This link runs beside a robot's lower arm and keeps the load level. Any stretch in it tilts the crate, so stiffness counts for more than strength.

Its two pivots are 1,250 mm apart. The pins suit eyes 70 mm wide, each with two tapered roller bearings of 50 × 80 × 20 mm, set 9 mm below the eye's faces. The space above them takes a seal on one side and a cap with an 80 mm spigot and 124 mm rim on the other. The force along the link reaches 6.2 kN.

With the arm level, a gear housing of 470 mm diameter lies in the link's plane. Its centre is then 180 mm beside the line between the pivots, 300 mm from the lower one. An overrun at full speed squeezes the arm's buffer and carries the arm 7° past level; the centre is then only 142 mm beside the line, 320 mm along it. We make 300 robots a year for dusty halls that are hosed down.

The housing's edge crosses the pivot line by 235 − 180 = 55 mm, so the link has to bow. Near the housing its inner edge lies about 101 mm off the line, and the gap to the housing is about 28 mm at the closest point with the arm level. The overrun sets the bow's depth: the housing then reaches 235 − 142 = 93 mm across the line, and about 9 mm of the gap is left. A bow 10 mm shallower would clear the housing with the arm level, but touch it in a full-speed overrun.

A bowed link bends when it is pulled, and that gives more than plain stretch does. I therefore make it deep: about 130 mm at mid-length, as an H section with flanges 22 mm thick and a 26 mm web. The moment there is 6.2 × 0.125 = 0.78 kN m, which puts only about 5 MPa in the flanges. The highest stress is beside the housing, where the link is only about 78 mm deep and the moment is 6.2 × 0.131 = 0.81 kN m: bending and pull together reach about 14 MPa, which is still little for A356. The rest of the section is there for stiffness.

It is sand-cast flat in A356, 66 mm thick, with eyes faced to 70. Each eye has two seats, 0.05 mm under the bearings' 80 mm so that they stay tight in warm aluminium, and a 12 mm shoulder between them. Small cast pads at mid-length support it during machining.

The model, in CadQuery:

```python
"""Rear link."""

import math
import cadquery as cq


def polar(r, angle, about=(0, 0)):
    return about[0] + r * math.cos(math.radians(angle)), about[1] + r * math.sin(math.radians(angle))


LOWER_L = 1250
DRAFT, STOCK, LEAD_IN = 1.5, 3, 1
PRESS = 0.05
BEARING_D, BEARING_W, SHOULDER_D = 80, 20, 72
SEAT_D = BEARING_D - PRESS  # the cups stay tight in warm aluminium
RECESS = 9
EYE_W = 70
OUTLINE = [(0, 0, 66), (420, 350, 550), (640, 812, 1000), (LOWER_L, 0, 66), (560, 1145, -1200), (330, 177, -280)]  # the last hollow clears the gear housing in an overrun too
FLANGE, WEB, RESTS = 22, 26, (-179, -69)
SLOPE = math.tan(math.radians(DRAFT))
ROD_ENDS = [(0, 0), (LOWER_L, 0)]


def corners(length, width, about=(0, 0)):
    return [(about[0] + i * length / 2, about[1] + j * width / 2) for i, j in ((-1, -1), (1, -1), (1, 1), (-1, 1))]


def rounded(length, width, r, about=(0, 0)):
    return [(x, y, r) for x, y in corners(length - 2 * r, width - 2 * r, about)]


def belt(circles, z, grow=0):
    """Arcs and their tangents, anticlockwise round circles (x, y, r), at height z."""
    circles = [(x, y, r + grow) for x, y, r in circles]
    pairs = list(zip(circles, circles[1:] + circles[:1]))
    normals = [math.degrees(math.atan2(b[1] - a[1], b[0] - a[0]) - math.acos((a[2] - b[2]) / math.dist(a[:2], b[:2]))) for a, b in pairs]
    edges = []
    for k, (a, b) in enumerate(pairs):
        start, end = normals[k - 1], normals[k]
        sweep = (end - start) % 360 - 360 * (a[2] < 0)
        arc = [cq.Vector(*polar(a[2], start + sweep * f, a), z) for f in (0, 0.5, 1)]
        edges.append(cq.Edge.makeThreePointArc(*arc))
        edges.append(cq.Edge.makeLine(arc[-1], cq.Vector(*polar(b[2], end, b), z)))
    return cq.Wire.assembleEdges(edges)


def slab(circles, height):
    """A cast body: an outline drafted both ways from the parting at z = 0."""
    wires = [belt(circles, z, -SLOPE * abs(z)) for z in (-height, 0, height)]
    return cq.Workplane(obj=cq.Solid.makeLoft(wires, True))


def pocket(x0, x1, height):
    """The upper of the two recesses that leave a bowed link its H section."""
    wires = [belt(OUTLINE, z, -FLANGE - 2 * SLOPE * (height - z)) for z in (WEB / 2, height)]
    ends = (
        cq.Workplane("XZ", origin=(0, 100, 0))
        .polyline([(x0 + height / 8, 0), (x1 - height / 8, 0), (x1, height + 1), (x0, height + 1)])
        .close()
        .extrude(500)
    )
    return (
        cq.Workplane(obj=cq.Solid.makeLoft(wires, True))
        .intersect(ends)
        .faces("<Z or <X or >X")
        .edges("not >Z")
        .fillet(6)
    )


def boss(d, height):
    """A drafted boss on the upper side of an eye, with stock on its face."""
    top, bottom = EYE_W / 2 + STOCK, EYE_W / 2 - height
    foot = d / 2 + 2 * SLOPE * (height + STOCK)
    return (
        cq.Workplane("XZ")
        .polyline([(0, bottom), (foot, bottom), (d / 2, top), (0, top)])
        .close()
        .revolve(360, (0, 0), (0, 1))
    )


def eye_bores(width):
    """Two bearing seats and the shoulder between them, about the eye's middle."""
    seat, face, step = SEAT_D / 2, width / 2, width / 2 - RECESS - BEARING_W
    half = [(SHOULDER_D / 2, step), (seat, step), (seat, face - LEAD_IN), (seat + LEAD_IN, face), (0, face)]
    return (
        cq.Workplane("XZ")
        .polyline([(r, -z) for r, z in reversed(half)] + half)
        .close()
        .revolve(360, (0, 0), (0, 1))
    )


# casting
link = slab(OUTLINE, EYE_W / 2 - 2).faces("|Z").edges().fillet(7)
recess = pocket(110, LOWER_L - 110, 40)
link = link.cut(recess).cut(recess.mirror("XY"))
pad = boss(124, 20)
for x, y in ROD_ENDS:
    link = link.union(pad.translate((x, y, 0))).union(pad.mirror("XY").translate((x, y, 0)))
for y in RESTS:  # rests on the flanges
    link = link.union(slab(rounded(44, 18, 5, (LOWER_L / 2, y)), EYE_W / 2 - 0.5))

# machining
spot = cq.Workplane("XY", origin=(0, 0, EYE_W / 2)).circle(130 / 2).extrude(STOCK + 1)
bores = eye_bores(EYE_W)
for x, y in ROD_ENDS:
    link = (
        link.cut(spot.translate((x, y, 0)))
        .cut(spot.mirror("XY").translate((x, y, 0)))
        .cut(bores.translate((x, y, 0)))
    )

result = link
```
